- Drives either of two bronze gears, one that tilts a fan and one that turns it. One turn moves the gear by one tooth.
- Gears: module 1.5, 20° flanks, teeth for a right-handed worm. One has a pitch circle of 300.7 mm, is 12 mm wide and runs at 161.35 mm between centres; the other has 135.3 mm, 10 mm and 78.65 mm.
- The fan's weight must not drive the worm backward.
- Sits on an 11.98 mm shaft and is fixed to it by a 4 mm cross pin, 18 mm long.
- The narrower housing leaves a channel 28 mm wide.
- Peak load: 475 N along the axis and 0.9 N m.
- Greased. Forty a year.

Both centre distances leave a 22 mm pitch diameter. With a single start, the lead angle is asin(1.5 / 22) = 3.9°, shallow enough for greased steel on bronze to hold by friction. The tips reach 25 mm and clear the channel.

C45 is harder than the bronze, so the gear wears in to the worm. Turning, threading and reaming the 12 mm bore in one chucking keeps the thread true to the shaft.

The thread is 30 mm long, which leaves nearly five full turns between the end chamfers. These are 3.5 mm at 45° and reach below the root, so the thread ends blunt instead of in a thin, sharp edge.

The pin goes through a plain hub at one end, 18 mm across and 12 mm long, clear of the teeth. It sees about 250 N on each shear plane, or 20 MPa.

The model, in FreeCAD:

```python
"""Worm. Both ends are chamfered to below the root, so that the thread runs out blunt."""

import math
import FreeCAD as App
import Part
from FreeCAD import Vector

LEAD_IN = 0.4


class WORM:
    module = 1.5
    d = 22
    length = 30
    chamfer = 3.5
    hub = 18
    hub_length = 12
    bore = 12
    pin = 4


WORM_HELIX = math.degrees(math.asin(WORM.module / WORM.d))
WORM_LEAD = math.pi * WORM.module / math.cos(math.radians(WORM_HELIX))
WORM_PIN_Z = (WORM.length + WORM.hub_length) / 2


def outline(points):
    """A closed outline of (radius, z)."""
    corners = [Vector(r, 0, z) for r, z in points]
    return Part.makePolygon(corners + corners[:1])


def spun(points):
    """An outline of (radius, z), revolved about Z, with the seam on the -X side."""
    solid = Part.Face(outline(points)).revolve(Vector(0, 0, 0), Vector(0, 0, 1), 360)
    return solid.rotated(Vector(0, 0, 0), Vector(0, 0, 1), 180)


def hole(shape, place, way, d, depth):
    """A reamed hole into a place on a face, with a lead-in; way points out of the face."""
    shape = shape.cut(Part.makeCylinder(d / 2, depth, place, -way))
    return shape.cut(Part.makeCone(d / 2 + LEAD_IN, d / 2, LEAD_IN, place, -way))


def worm_groove():
    """One start, right-handed, with straight 20 degree flanks."""
    w = WORM
    root, tip, turns = w.d / 2 - 1.25 * w.module, w.d / 2 + w.module, math.ceil(w.length / 2 / WORM_LEAD)

    def half_gap(r):
        return WORM_LEAD / 4 + (r - w.d / 2) * math.tan(math.radians(20))

    helix = Part.Wire(Part.makeLongHelix(WORM_LEAD, 2 * turns * WORM_LEAD, w.d / 2, 0))
    gap = outline([(root, -half_gap(root)), (tip + 0.5, -half_gap(tip + 0.5)), (tip + 0.5, half_gap(tip + 0.5)), (root, half_gap(root))])
    groove = helix.makePipeShell([gap], True, True)
    return groove.translated(Vector(0, 0, -turns * WORM_LEAD))


w = WORM
end, tip, top = w.length / 2, w.d / 2 + w.module, w.length / 2 + w.hub_length
worm = spun([(0, -end), (w.hub / 2, -end), (tip, w.chamfer - end), (tip, end - w.chamfer), (w.hub / 2, end), (w.hub / 2, top), (0, top)])
worm = worm.cut(worm_groove())
worm = hole(worm, Vector(0, 0, top), Vector(0, 0, 1), w.bore, w.length + w.hub_length)
worm = hole(worm, Vector(0, w.hub / 2, WORM_PIN_Z), Vector(0, 1, 0), w.pin, w.hub + 1)

result = worm
Part.show(result)
```
